If the roller clutch in a fishing reel slips, this catch must stop the crank from spinning back into the angler's hand. Datum: the crank shaft's axis; the X axis runs along the face of the tooth that is caught.
- Ratchet: 12 teeth, 1.52 mm thick, hardened; radial faces from radius 11.2 to 13 mm. Running back, the tooth pushes toward +Y.
- Pivot: a fixed 4 mm post at X 15, Y 9.3.
- A coil spring, 2.4 mm across and 9 mm long when free, stands on the housing at X 23.3, Y 2.6, and pushes toward -X.
- Worst torque: 13.7 N m, with the drag screwed right down.
- Winding forward, every tooth must lift the part clear.
- Room: 22 mm from the shaft's axis, and 2.1 mm high between a shelf and the main gear.
- Greased, with traces of salt water. 6,000 a year.

13.7 N m at about 12.1 mm radius puts 1.13 kN on the tip. The part is flat and small, so I blank it from 1.52 mm strip of 420 stainless, as thick as the ratchet, and harden it to 50 HRC.

The tip reaches in to 11.3 mm and covers 1.7 mm of the tooth. The tooth pushes along a line that passes 2.9 mm inside the post, so the load turns the pawl further into the ratchet and not out of it.

The neck is about 4.3 mm wide. As the push is off its middle, bending and compression add up to roughly 700 MPa, which the hardened steel bears.

The other end is rounded about the post, so it needs no more room as it swings. The hole is 4.15 mm, with 1.9 mm of metal round it; that is more than the strip's thickness, as piercing needs. A flat back at X 16.3 takes the spring, which is then 7 mm long and keeps the tip in.

CAD program (CadQuery, mm):

```python
"""Pawl."""

import cadquery as cq

THICK = 1.52
RATCHET_ROOT = 11.2
PAWL_POST = (15, 9.3)
POST_D = 4
PAWL_BACK = 16.3
PAWL = [(RATCHET_ROOT + 0.1, 0.05), (PAWL_BACK, 0.05, 0.8), (PAWL_BACK, 4.7, 1.2), (19, 6.6, 2.5), (19, 13.3, 3.9), (11, 13.3, 3.9), (11, 8, 2), (12.2, 5.4, 2)]


pawl = (
    cq.Workplane("XY")
    .polyline([p[:2] for p in PAWL])
    .close()
    .moveTo(*PAWL_POST)
    .circle(POST_D / 2 + 0.075)
    .extrude(THICK)
)

# (x, y, corner radius)
for x, y, radius in PAWL[1:]:
    pawl = pawl.edges(cq.selectors.NearestToPointSelector((x, y, THICK / 2))).fillet(radius)

result = pawl
```
